A presenter pulls this piece out by hand to release a loaded jet car. Until then it must stop a gear from turning.

It slides in a plain 4.3 mm hole through the frame, 20 mm long. Beyond the hole there is a gap of 14 mm, and then the gear's face with a blind hole, also 4.3 mm wide and 6 mm deep. The blind hole is 22 mm from the gear's axis. If someone pushes the locked car, the gear turns with 0.8 N m before the tyres slip.

The fitter also uses the piece to line up other gears during assembly, so it must enter easily. It is handled at every show, indoors. Just one is required.

The gear pushes sideways with 0.8 / 0.022 = 36 N, and the pin has to carry that across the 14 mm gap. Taking the load at mid-depth of the blind hole, the lever is 17 mm. In a 4 mm rod that gives 36 x 17 / 6.3 = 97 MPa, within what stainless 304 bears without bending for good. The bright rod needs no finish for handling.

Reaching the bottom of the blind hole takes 6 + 14 + 20 = 40 mm. The straight leg measures 52 mm to the corner, so the bend stays clear of the frame. There the rod turns square, at a radius of 6 mm, into a 16 mm grip for a finger.

The rod has 0.3 mm of play in both holes, and its ends are chamfered by 0.5 mm to help it find the gear. One groove and one bend make the whole part.

With that play, nothing would keep a plain rod in. If the loaded car is tipped toward the grip's side, such a pin can slide out, and 6 mm of travel frees the gear. So the rod has a groove 35 mm from the tip, 1.4 mm wide and turned down to 2.5 mm before bending, for a 2.5 x 1 mm O-ring. For the bend, the rod is held between groove and corner, as the thinner core would give way first. The ring stands 4.5 mm wide and drags in the frame's 4.3 mm hole, yet a hand still draws it out. It meets the frame only once the tip has found the gear's hole, so the pin still enters easily. At the groove's edge, 5.7 mm from the hole's outer end, the bending has fallen to 36 x 17 x 5.7 / 20 = 174 N mm, which gives 174 / 1.53 = 114 MPa in the thinner core, still within what the steel bears.

CAD program (FreeCAD, mm):

```python
"""Lock pin."""

import FreeCAD as App
import Part
from FreeCAD import Vector

AXLE_CHAMFER = 0.5
LOCK_PIN_D, LOCK_PIN_L, LOCK_PIN_GRIP, LOCK_PIN_R = 4, 52, 16, 6
LOCK_RING_AT, LOCK_GROOVE = 35, (2.5, 1.4)  # middle of the groove, from the tip; its core and width, for a 2.5 x 1 O-ring


def bent_pin():
    """From its tip to the end of its grip."""
    bend_z = LOCK_PIN_L - LOCK_PIN_R
    shank = Part.makeCylinder(LOCK_PIN_D / 2, bend_z)
    profile = Part.Face(Part.Wire(Part.makeCircle(LOCK_PIN_D / 2, Vector(0, 0, bend_z))))
    bend = profile.revolve(Vector(LOCK_PIN_R, 0, bend_z), Vector(0, 1, 0), 90)
    grip = Part.makeCylinder(
        LOCK_PIN_D / 2, LOCK_PIN_GRIP - LOCK_PIN_R, Vector(LOCK_PIN_R, 0, LOCK_PIN_L), Vector(1, 0, 0)
    )
    return shank.multiFuse([bend, grip]).removeSplitter().Solids[0]


pin = bent_pin()
ends = [
    e for e in pin.Edges
    if abs(e.CenterOfMass.z) < 1e-3 or abs(e.CenterOfMass.x - LOCK_PIN_GRIP) < 1e-3
]
pin = pin.makeChamfer(AXLE_CHAMFER, ends)

# The O-ring in this groove drags in the frame's hole and keeps the pin in
groove_base = Vector(0, 0, LOCK_RING_AT - LOCK_GROOVE[1] / 2)
groove = Part.makeCylinder(LOCK_PIN_D, LOCK_GROOVE[1], groove_base)
groove = groove.cut(Part.makeCylinder(LOCK_GROOVE[0] / 2, LOCK_GROOVE[1], groove_base))
pin = pin.cut(groove)

result = pin
Part.show(result)
```
